Behind the drone's tank sit two spray pumps, a manifold and a housing over them. They should go on as one tested unit, so they need a common base. Datum: on the base's upright centre line, 8 mm above the middle of the four tank inserts, y upward, in millimetres.

- Tank: M4 inserts at (±93, -24) and (±93, 8). Their faces stand 2 mm off the tank's wall.
- Pumps: M3 threads, 8 mm deep, at x = ±23 and ±57, y = -30 and -8.
- Manifold: M3 threads, 8 mm deep, at (±18, -80).
- Housing: 3.4 mm holes at (±42, 63) and (±72, -50). It is 162 mm wide and is taken off for service from the rear.

Pumps and manifold weigh 0.55 kg together; count on 3 g in landings, and on leaks of pesticide. 10,000 a year.

Everything bolts to one plane, so a flat plate will do: 1.5 mm 5052 aluminium, pierced and blanked in one stroke, then tumbled and painted against the spray. With the housing and the plate itself the unit weighs about 0.7 kg, so the load is only 0.7 × 9.81 × 3 = 21 N over four tank screws.

The 2 mm gap to the tank settles the fastenings. Pumps and manifold are held from behind by button-head M3 screws, whose heads are 1.65 mm high. The housing's screws enter press nuts that stand 1.5 mm proud at the back, so the housing comes off from the rear with nothing to hold behind.

Ears reach out to x = ±101, which puts the tank's screws outside the 162 mm housing, where a key can reach them with the unit closed. The outline follows the bolted points, and three 34 mm holes and one of 30 mm take out about 14 g.

The model, in FreeCAD:

```python
"""Pump plate."""

import FreeCAD as App
import Part
from FreeCAD import Vector

SHEET_T = 1.5
PUMP_X = 40
PUMP_FOOT = -40
PUMP_HOLES = [(x, y) for x in (-17, 17) for y in (10, 32)]
PLATE_HOLES = [(x, y) for x in (-93, 93) for y in (-24, 8)]
HOUSING_HOLES = [(-42, 63), (42, 63), (-72, -50), (72, -50)]
MANIFOLD_TOP, MANIFOLD_HOLES = -50, [(-18, -30), (18, -30)]
M3_CLEAR = 3.4
M4_CLEAR = 4.5
CLINCH_HOLE = 4.2


def outline(points):
    """A face through square corners (u, v, radius)."""
    edges = []
    arcs = []
    for i, (u, v, radius) in enumerate(points):
        corner = Vector(u, v, 0)
        before = Vector(*points[i - 1][:2], 0)
        after = Vector(*points[(i + 1) % len(points)][:2], 0)
        to_before = (before - corner).normalize()
        to_after = (after - corner).normalize()
        inward = to_before + to_after
        centre = corner + inward * radius
        middle = centre - inward * (radius / inward.Length)
        arcs.append((corner + to_before * radius, middle, corner + to_after * radius))
    for i, (start, middle, end) in enumerate(arcs):
        edges.append(Part.Arc(start, middle, end).toShape())
        edges.append(Part.LineSegment(end, arcs[(i + 1) % len(arcs)][0]).toShape())
    return Part.Face(Part.Wire(edges))


def mirrored(half):
    """The corners of an outline that is symmetric about its v axis."""
    return half + [(-p[0], *p[1:]) for p in reversed(half)]


PUMP_PLATE_CORNERS = mirrored([(28, -90, 6), (28, -45, 4), (64, -45, 3), (64, -57, 5), (81, -57, 5), (81, -32, 3), (101, -32, 6), (101, 16, 6), (81, 16, 3), (81, 30, 8), (68, 30, 3), (68, 58, 11), (49, 58, 3), (49, 70, 5), (35, 70, 5), (35, 58, 3)])
PUMP_SCREWS = [(side * PUMP_X + x, PUMP_FOOT + y) for side in (1, -1) for x, y in PUMP_HOLES]
PUMP_PLATE_HOLES = [*[(*p, M4_CLEAR) for p in PLATE_HOLES], *[(*p, CLINCH_HOLE) for p in HOUSING_HOLES], *[(*p, M3_CLEAR) for p in PUMP_SCREWS],
                    *[(x, MANIFOLD_TOP + y, M3_CLEAR) for x, y in MANIFOLD_HOLES], *[(x, 28, 34) for x in (-PUMP_X, 0, PUMP_X)], (0, -20, 30)]

flat = outline(PUMP_PLATE_CORNERS).extrude(Vector(0, 0, SHEET_T))
holes = [Part.makeCylinder(d / 2, SHEET_T + 2, Vector(x, y, -1)) for x, y, d in PUMP_PLATE_HOLES]

result = flat.cut(holes)
Part.show(result)
```
